Inside an outdoor cooling unit, a removable steel panel closes the back of a sheet-metal frame. The joint must keep out water jets and dust (IP55) from -40 to +55 °C, and the panel comes off for service.

Dimensions in mm, x from the centreline, z from the unit's bottom:

- Frame rim: outside x = ±102, z = 0 to 376. Its opening is x = ±82, z = 15 to 361; from z = 17 up it must stay clear.
- Eight steel posts, 5.4 diameter, cross the joint at x = ±92, z = 27, 135, 243 and 351. They hold rim and panel exactly 2.0 apart.
- The rim is made of several sheets, so expect small steps and gaps where they meet.

The seal stays with the panel when that is taken off. Please plan for 3,000 a year.

With the gap set by posts, the seal only has to be soft and thick enough. I choose closed-cell EPDM foam, 3 thick. Closed to 2.0 it is squeezed by 33 %, enough to fill the steps between the rim's sheets. Its adhesive holds it to the panel during service.

It is die cut as one closed frame, so there are no butt joints to leak. Outside it measures 204 x 372, inside 164 x 344, which leaves the opening clear from z = 17 up. That gives webs of 20 at the sides and 14 at top and bottom.

The posts pass through 6 mm holes, 0.3 clear all round, so the foam is not dragged when the panel goes on. The holes sit in the middle of the side webs and leave 7 of foam on either side. Outer corners have a 3 radius, inner ones 1.

CAD program (FreeCAD, mm):

```python
"""Panel seal, drawn flat: X is the unit's x, Y its z less 189, and Z the foam's thickness."""

import FreeCAD as App
import Part
from FreeCAD import Vector

T = 1.0
WALL_X = 101
OPEN_X = 82
FIX_X = 92
PANEL_Z = (27, 135, 243, 351)
GASKET_Z, CUT_OUT = 189, (2 * OPEN_X, 344)  # the seal's middle above the unit's bottom, and the seal's opening
SEAL_T = 3
GASKET = (2 * (WALL_X + T), 372)
SIDES = (-1, 1)


def rounded_plate(width, height, radius, thickness):
    """A plate centred on the origin in XY, with rounded corners."""
    plate = Part.makeBox(width, height, thickness, Vector(-width / 2, -height / 2, 0))
    corners = [e for e in plate.Edges if e.BoundBox.ZLength > thickness / 2]
    return plate.makeFillet(radius, corners)


PANEL_SEATS = [(s * FIX_X, z) for s in SIDES for z in PANEL_Z]
outer = GASKET
inner = CUT_OUT
t = SEAL_T
holes = [(PANEL_SEATS, 6)]

part = rounded_plate(*outer, 3, t)
part = part.cut(rounded_plate(*inner, 1, t))
for points, d in holes:
    part = part.cut([Part.makeCylinder(d / 2, t, Vector(x, z - GASKET_Z, 0)) for x, z in points])

result = part
Part.show(result)
```
